On the door of a plug-in switch unit, a catch must hold the door shut while the switch is on, and let go when an electrician turns a release screw. From the screw's axis and the door's outer face (x right, y back, z up), it sits between the screw's collar at y 5.3 and a keeper at y 8 that reaches x 58.5, on flats 7 mm apart on a 9.7 mm journal, and turns between 4.2 mm posts at x 53.5, z −17 and 14, with a spring from a third at x −20.5, z 14; at ON an 8 mm pin ending at x 75 lies at y 32, z −50.3, then turns 48° down about y 80, z −52, and must be held for the first 20°. A 110 N pull at the door's top puts 150 N on the catch; 2,000 a year, indoors.

The tooth has to reach behind a pin well inside the box. The catch is laser-cut from 2.5 mm S700MC, bent once to 4 mm inside radius and zinc plated.

The tooth stands 5.5 mm behind the pin at ON, with its front edge upright, and hangs 71 mm below the screw, so the pin passes its end only after about 31°. The pin swings back as it goes down, and clears the tooth's corner by 1.3 mm, or by 0.7 mm when the latched door stands out by its 1 mm of play. At 4 mm it would strike the corner. The price is that at ON the door's top comes out about 8 mm before the tooth holds it, and nearly 10 mm under the full pull, which is about as far as the door's 10 mm rim covers.

At ON the pull acts 35 mm below the arm: 150 × 35 = 5,300 Nmm. At 20° the pin bears 52 mm below it and nearer the door's hinges, where the same pull puts about 165 N on it: 165 × 52 = 8,600 Nmm. A flat leg 14.5 mm wide would then see 8,600 / 15 = 570 MPa and bend by about 0.05 rad, which would lift the tooth over 1 mm, so the leg is bent to an angle over its full 45 mm height. The flat arm is then weakest, with about 5,300 / 28 = 190 MPa in shear at ON and 8,600 / 28 = 310 MPa at 20°. S235 would yield at about 136 MPa and S355 at about 205 MPa, so an arm of S355 would stay twisted after a pull at 20°. S700MC yields at about 400 MPa. Bending adds 165 × 13 / 15.5 = 140 MPa, and the two together come to √(140² + 3 × 310²) = 555 MPa, against 700 MPa.

The stronger steel twists just as far under load: 310 / (80,000 × 2.5) × 43 mm of arm = 0.067 rad. This lifts the tooth's front edge, 35 mm behind the arm, by 2.3 mm, and the door's tilt lifts it about 1.3 mm more. At 20° the tooth overlaps the pin by 8.5 mm, so 8.5 − 3.6 = 4.9 mm is left. Under the pull the edge leans by about 0.1 rad, so it meets the pin 4 × 0.1 = 0.4 mm above its middle. With the tooth's 1 mm corner this needs 4 − 0.4 + 1 = 4.6 mm, so the upright edge still meets the pin, with 0.3 mm to spare. A tooth 5 mm shorter would overlap by only 3.5 mm, and its rounded corner would ride up over the pin and let the door go. Because the edge leans, the pin also pushes it up with 165 × 0.1 = 17 N, and friction of 0.15 holds 25 N. The arm and this hold are to be tested at ON and at 20°.

Turning the screw swings the tooth up and sideways past the pin's end. That takes about 6°, and the posts allow 12.5°. The tooth's rear edge slopes at about 45°, so a door closed at ON turns the catch until the tooth slips past the pin's end. Only its last 6.5 mm are upright, which keeps the tooth clear of the main spring's rod as it swings.

CAD program (OpenSCAD, mm):

```openscad
// Door catch. x and z run from the release screw's axis, y from 2 mm behind the door's outer face.

$fn = 96;

SHEET = 1.5;
PLATE = 2.5;
BEND = 4;  // inside radius, for S700MC
DOOR_GAP = 0.5;
DOOR_OUT = -DOOR_GAP - SHEET;
DEFEAT_AT = [28, 250];
DEFEAT_D = 9.7;
DEFEAT_FLATS = 7;
POSTS = [[-20.5, 14], [53.5, 14], [53.5, -17]];  // from the defeat screw
POST_D = 4.2;
POST_L = 8;
CATCH_Y = DOOR_OUT + POST_L - 0.2;
CATCH_X = 72.5;
CATCH_TAIL = -15;
CATCH_EYE = -18.8;
HOOK_HOLE = 2.5;
TOOTH_GAP = 5.5;  // behind the pin at ON; the pin swings back as it goes down
PIN_D = 8;
ROTOR_Y = 78;
ROTOR_Z = 198;
CATCH_PIN = [48, -88];  // radius and angle about the rotor's axis, from upright toward the back
eps = 0.01;

rest = POSTS[2][1] + POST_D / 2;
pin_y = ROTOR_Y + CATCH_PIN[0] * sin(CATCH_PIN[1]);
pin_z = ROTOR_Z - DEFEAT_AT[1] + CATCH_PIN[0] * cos(CATCH_PIN[1]);
tooth = pin_y + PIN_D / 2 + TOOTH_GAP;
under = pin_z + PIN_D / 2 + 1.5;
top = under + 12;
tail = POSTS[0][0];
root = 12;
flange = 18;

function xy(p) = [p[0], p[1]];
function unit(v) = v / norm(v);

// The arc of radius r that rounds corner p between its neighbours a and b.
function arc(a, p, b, r) =
    let (
        u = unit(a - p),
        v = unit(b - p),
        half = acos(u * v) / 2,
        centre = p + unit(u + v) * r / sin(half),
        start = p + u * r / tan(half) - centre,
        from = atan2(start[1], start[0]),
        turn = (u[1] * v[0] - u[0] * v[1] > 0 ? 1 : -1) * (180 - 2 * half),
        steps = max(2, ceil($fn * abs(turn) / 360))
    )
    [for (i = [0 : steps]) centre + r * [cos(from + turn * i / steps), sin(from + turn * i / steps)]];

// A polygon; a third number rounds that corner.
module outline(corners) {
    n = len(corners);
    polygon([
        for (i = [0 : n - 1])
            let (c = corners[i])
            each len(c) == 3
                ? arc(xy(corners[(i + n - 1) % n]), xy(c), xy(corners[(i + 1) % n]), c[2])
                : [c]
    ]);
}

module plate() {
    translate([0, CATCH_Y, 0])
        rotate([90, 0, 0])
            linear_extrude(PLATE)
                difference() {
                    outline([
                        [-9, 9, 5], [-9, -6, 3], [tail + 6, CATCH_TAIL, 2], [tail - 4, CATCH_TAIL, 1],
                        [tail - 4, -23, 2], [-10, -23, 3], [2, rest, 5], [58, rest, 4], [58, under, 1.5],
                        [65, under], [65, 0], [22, 0, 5], [8, 9, 5]
                    ]);
                    square([DEFEAT_FLATS + 0.1, DEFEAT_D + 0.1], center = true);
                    translate([tail, CATCH_EYE])
                        circle(d = HOOK_HOLE);
                }
}

// the bend runs up the whole leg, which takes a pull on the door as an angle
module bend() {
    translate([0, 0, under])
        linear_extrude(-under)
            outline([
                [62, CATCH_Y - PLATE], [CATCH_X, CATCH_Y - PLATE, BEND + PLATE], [CATCH_X, root + eps],
                [CATCH_X - PLATE, root + eps], [CATCH_X - PLATE, CATCH_Y, BEND], [62, CATCH_Y]
            ]);
}

// the tooth stays behind the rotor's pin until the blades are well clear
module leg() {
    translate([CATCH_X - PLATE, 0, 0])
        rotate([90, 0, 90])
            linear_extrude(PLATE)
                outline([
                    [root, under], [tooth, under, 1], [tooth, pin_z - 21, 1], [tooth + 3.5, pin_z - 21, 2],
                    [tooth + 3.5, pin_z - 14.5, 3], [tooth + 25, under + 2, 2], [tooth + 25, top, 3],
                    [flange, top, 3], [flange, 0, 3], [root, 0]
                ]);
}

union() {
    plate();
    bend();
    leg();
}
```
